Design the worm for a turntable drive. x runs along its axis from the middle of the mesh.

The steel wheel's centre is 404 away. It has 104 teeth, tips at radius 371, and 10.5 thick at radius 364; the flanks are planes at 20° there, slanted 4°. One turn must move one tooth, with under 0.1° of play at the wheel, and the load must be shared by about ten teeth. Holding gives 434 kN of thrust either way and 125 kN of side force.

Bearings of 50 bore stand with their backs at ±145 and reach ±220; 48 mm shaft seals sit from ±230 to ±238. Everything enters through a 100 mm tube. At +x a motor shaft (SAE J744 32-4, 820 N·m) has 44 mm of spline ending at 191. At −x leave something for a spanner, within 42 mm diameter and short of −269. We have no hobbing machine. 500 a year.

Ten teeth can share only if the thread follows the wheel, so the worm is an hourglass: its crests are 93 mm across at the throat and trimmed to 98 mm, which still passes the 100 mm tube. The single right-hand thread is the envelope of the wheel's flanks and can be milled. It is thinned by 0.4 mm, which is 0.063° at the wheel, and relieved slightly along its length to even out the load.

31CrMoV9 gives a strong core and nitrides with little distortion. The flanks are therefore ground before it, the journals after. At the throat about 62 mm of core is left. I estimate 300 MPa there from thrust and bending together, and about 950 MPa in the thread's root, against about 1,350; both are to be tested.

A 70 mm shaft forms the bearing shoulders at ±145. The splined socket is 62 mm deep, with a relief behind it for the slotting tool; 7.5 mm of wall remains there under the 50 mm journal. A 30 mm hexagon ends at −267.

CAD program (CadQuery, mm):

```python
"""Worm."""

from math import acos, asin, copysign, cos, degrees, pi, radians, sin, tan
import cadquery as cq

EDGE = 1  # chamfer of machined edges
MODULE, TEETH = 7, 104  # the lead angle is 5 degrees on the worm's pitch diameter of 80
CENTRES = 404
FLANK = 20
TOOTH_THICK = 10.5  # on the pitch circle; the worm's thread takes the larger share of the pitch
TOOTH_SLANT = 4  # the thread's lead angle at its ends
BACKLASH = 0.4  # off the worm's thread: 0.063 degrees at the ring
THREAD_RELIEF, HIGH_POINT_TURNS = 0.003, 2
LEAD, MESH_R = pi * MODULE, MODULE * TEETH / 2
WHEEL_BASE_R = MESH_R * sin(radians(FLANK))  # the circle that the planes of all flanks touch
WHEEL_TIP_R, WHEEL_FORM_R = MESH_R + MODULE, MESH_R - MODULE  # the flanks end in a full round root
THROAT_R = 357.5  # of the worm's crests, about the slewing axis
BEARING_BORE = 50
BEARING_WIDTH = 32
SHOULDER_X, TANDEM_PITCH = 145, 43
BEARING_XS = (SHOULDER_X, SHOULDER_X + TANDEM_PITCH)
CUP_X = BEARING_XS[-1] + BEARING_WIDTH
SHAFT_D, WORM_D, THREAD_LENGTH, THROAT_ANGLE, RAMP_FILLET = 70, 98, 240, 6, 3  # a split puller grips the cone's rib beside the shaft
THREAD_RAMP = (WORM_D - SHAFT_D) / 2
GROOVE_TURNS, TURN_SECTIONS = 11, 12
JOURNAL_PRESS, JOURNAL_END, JOURNAL_FILLET, LAND_LEAD_IN = 0.02, CUP_X, 2, 3
INPUT_END = 252.5
SOCKET_DEPTH, SOCKET_MOUTH_D, SOCKET_MOUTH, SOCKET_RELIEF_D, SOCKET_RELIEF = 62, 33, 18, 35, 8
SPLINES, SPLINE_MODULE, SPLINE_FLANK, SPLINE_MAJOR_D, SPLINE_MINOR_D, SPLINE_SPACE = 14, 25.4 / 12, 30, 32.5, 27.6, 3.39
LAND_END, HEX_START, HEX_END, HEX_NECK_D = 243, 250, 267, 28
HEX_AF, HEX_D = 30, 34  # ISO 272
CENTRE_D, CENTRE_MOUTH_D, CENTRE_DEPTH = 4, 8.5, 7.5  # DIN 332 A
SHAFT_SEAL_BORE = 48
POINT = 1 / tan(radians(118 / 2))  # length of a drill's point, by its radius


def polar(r, angle):
    return (r * cos(radians(angle)), r * sin(radians(angle)))


def outline(corners):
    """A closed sketch through corners (u, v), or (u, v, radius) where one is rounded."""
    points = [c[:2] for c in corners]
    sketch = cq.Sketch().polygon(points + points[:1])
    for u, v, radius in (c for c in corners if len(c) == 3):
        sketch = sketch.reset().vertices(cq.selectors.NearestToPointSelector((u, v, 0))).fillet(radius)
    return sketch.reset()


def recess(d, depth, lead_in):
    """A flat-bottomed bore from z = 0 down, chamfered at its mouth."""
    return (
        cq.Workplane("YZ")
        .polyline([(0, 0), (d / 2 + lead_in, 0), (d / 2, -lead_in), (d / 2, -depth), (0, -depth)])
        .close()
        .revolve(360, (0, 0, 0), (0, 1, 0))
    )


def involute(r, base_r):
    """The angle by which an involute has turned at radius r, in radians."""
    angle = acos(base_r / r)
    return tan(angle) - angle


def flank_angle(r):
    """Between a flank of the wheel and the radius at r, in radians."""
    return asin(WHEEL_BASE_R / r)


def half_gap(r):
    """Half the angle between two flanks of the wheel at radius r, in radians."""
    return (LEAD - TOOTH_THICK) / (2 * MESH_R) + flank_angle(MESH_R) - flank_angle(r)


def half_tooth(r, turns, way):
    """From the middle of a wheel tooth to its flank (way 1 or -1), with the backlash and the relief so many turns from the worm's middle."""
    return pi / TEETH - half_gap(r) + (BACKLASH / 2 + THREAD_RELIEF * (turns - way * HIGH_POINT_TURNS)**2) / MESH_R


def half_groove(r, turns, way):
    """The same for the worm's groove, which is wider wherever its lead angle differs from the tooth's slant."""
    half, arm = half_tooth(r, turns, way), r * cos(flank_angle(r))
    swing = min(abs(at := way * 2 * pi * turns / TEETH - half), acos((CENTRES - WORM_D / 2) / r))
    worm_r, lean = CENTRES - r * cos(swing), flank_angle(r) + copysign(swing, at)
    mismatch = arm / TEETH - worm_r * tan(radians(TOOTH_SLANT)) * cos(radians(FLANK) + half_gap(MESH_R))
    return half + mismatch**2 / (2 * worm_r * sin(lean) * arm)


def worm_groove(turns):
    """The section of the worm's groove so many turns from its middle, on -x of the slewing axis, round at its root."""
    radii = (WHEEL_FORM_R, MESH_R, WHEEL_TIP_R)
    left, right = ([polar(-r, way * degrees(half_groove(r, turns, way))) for r in radii] for way in (1, -1))
    left_pole, right_pole = (
        tuple(2 * m - (c + f) / 2 for c, m, f in zip(crest, middle, foot)) for crest, middle, foot in (left, right)
    )
    return (
        cq.Workplane("XZ")
        .moveTo(*left[0])
        .bezier([left_pole, left[2]], includeCurrent=True)
        .tangentArcPoint(right[2], relative=False)
        .bezier([right_pole, right[0]], includeCurrent=True)
        .close()
        .val()
    )


def wheel_seen_from_worm(turns):
    """Where the slewing axis and the tooth in the groove stand, so many turns from the worm's middle."""
    return (
        cq.Location(cq.Vector(0, 0, 0), cq.Vector(0, 0, 1), 360 * turns)
        * cq.Location(cq.Vector(CENTRES, 0, 0), cq.Vector(0, 1, 0), 360 * turns / TEETH)
    )


def spline_bore():
    """The motor's socket: its bore, and an involute space for each tooth of the motor's shaft."""
    pitch_r = SPLINES * SPLINE_MODULE / 2
    base_r = pitch_r * cos(radians(SPLINE_FLANK))
    half = lambda r: degrees(SPLINE_SPACE / (2 * pitch_r) + involute(pitch_r, base_r) - involute(r, base_r))
    left, right = ([polar(r, way * half(r)) for r in ((SPLINE_MINOR_D - EDGE) / 2, pitch_r, SPLINE_MAJOR_D / 2)] for way in (1, -1))
    mouth = cq.Workplane("XY", origin=(0, 0, INPUT_END))
    space = (
        mouth.moveTo(*left[0])
        .threePointArc(left[1], left[2])
        .lineTo(*right[2])
        .threePointArc(right[1], right[0])
        .close()
        .extrude(-SOCKET_DEPTH)
    )
    bore = cq.Workplane("XY", origin=(0, 0, INPUT_END)).circle(SPLINE_MINOR_D / 2).extrude(-SOCKET_DEPTH)
    for k in range(SPLINES):
        bore = bore.union(space.rotate((0, 0, 0), (0, 0, 1), 360 * k / SPLINES))
    return bore


def worm_side(end, stock=0):
    """Half of the worm's outline, from the thread outward: shaft, bearing journal and seal land."""
    shaft, journal, land = SHAFT_D / 2, (BEARING_BORE + JOURNAL_PRESS) / 2 + stock, SHAFT_SEAL_BORE / 2 + stock
    return [(WORM_D / 2, THREAD_LENGTH / 2), (shaft, THREAD_LENGTH / 2 + THREAD_RAMP, RAMP_FILLET), (shaft, SHOULDER_X + stock),
            (journal, SHOULDER_X + stock, JOURNAL_FILLET), (journal, JOURNAL_END - EDGE), (land, JOURNAL_END + EDGE),
            (land, end - LAND_LEAD_IN), (SHAFT_SEAL_BORE / 2 - EDGE, end)]


def worm_outline(stock=0):
    """The turned worm from its hexagon to its socket; stock is left for grinding."""
    r, neck = HEX_D / 2, HEX_NECK_D / 2
    hexagon = [(neck, HEX_END), (r, HEX_END - 2 * EDGE), (r, HEX_START), (neck, HEX_START, EDGE), (neck, LAND_END, EDGE)]
    waist = CENTRES - THROAT_R / cos(radians(THROAT_ANGLE))
    reach = (WORM_D / 2 - waist) / tan(radians(THROAT_ANGLE))
    throat = [(WORM_D / 2, -reach), (waist, 0, THROAT_R), (WORM_D / 2, reach)]
    return [(c[0], -c[1], *c[2:]) for c in hexagon + worm_side(LAND_END, stock)[::-1]] + throat + worm_side(INPUT_END, stock)


def centre_hole():
    """The section of the centre that the worm is turned and ground on, in its hexagon."""
    r, mouth = CENTRE_D / 2, CENTRE_MOUTH_D / 2
    return [(mouth, -HEX_END), (r, (mouth - r) / tan(radians(30)) - HEX_END), (r, CENTRE_DEPTH - HEX_END), (0, CENTRE_DEPTH + r * POINT - HEX_END)]


def socket_relief():
    """The room behind the motor's socket, in which the splines run out."""
    r, floor = SOCKET_RELIEF_D / 2, INPUT_END - SOCKET_DEPTH
    return [(0, floor - SOCKET_RELIEF), (r, floor - SOCKET_RELIEF, EDGE), (r, floor, EDGE), (0, floor)]


# Along z, with the motor's socket at +z and the hand hexagon at -z
worm = (
    cq.Workplane("YZ")
    .placeSketch(outline([*centre_hole()[::-1], *worm_outline(), (0, INPUT_END)]))
    .revolve(360, (0, 0, 0), (0, 1, 0))
)

# The groove is the path of a wheel tooth as both turn
for turn in range(GROOVE_TURNS):
    turns = [turn - GROOVE_TURNS / 2 + k / TURN_SECTIONS for k in range(TURN_SECTIONS + 1)]
    groove = cq.Solid.makeLoft([worm_groove(t).moved(wheel_seen_from_worm(t)) for t in turns])
    worm = worm.cut(cq.Workplane(obj=groove))

hexagon = (
    cq.Workplane("XY", origin=(0, 0, -HEX_START))
    .circle(HEX_D)
    .polygon(6, HEX_AF / cos(radians(30)))
    .extrude(HEX_START - HEX_END)
)
worm = worm.cut(hexagon)

# Splined socket for the motor's shaft
worm = worm.cut(recess(SOCKET_MOUTH_D, SOCKET_MOUTH, EDGE).translate((0, 0, INPUT_END)))
worm = worm.cut(cq.Workplane("XZ").placeSketch(outline(socket_relief())).revolve(360, (0, 0, 0), (0, 1, 0)))
worm = worm.cut(spline_bore())

result = worm
```
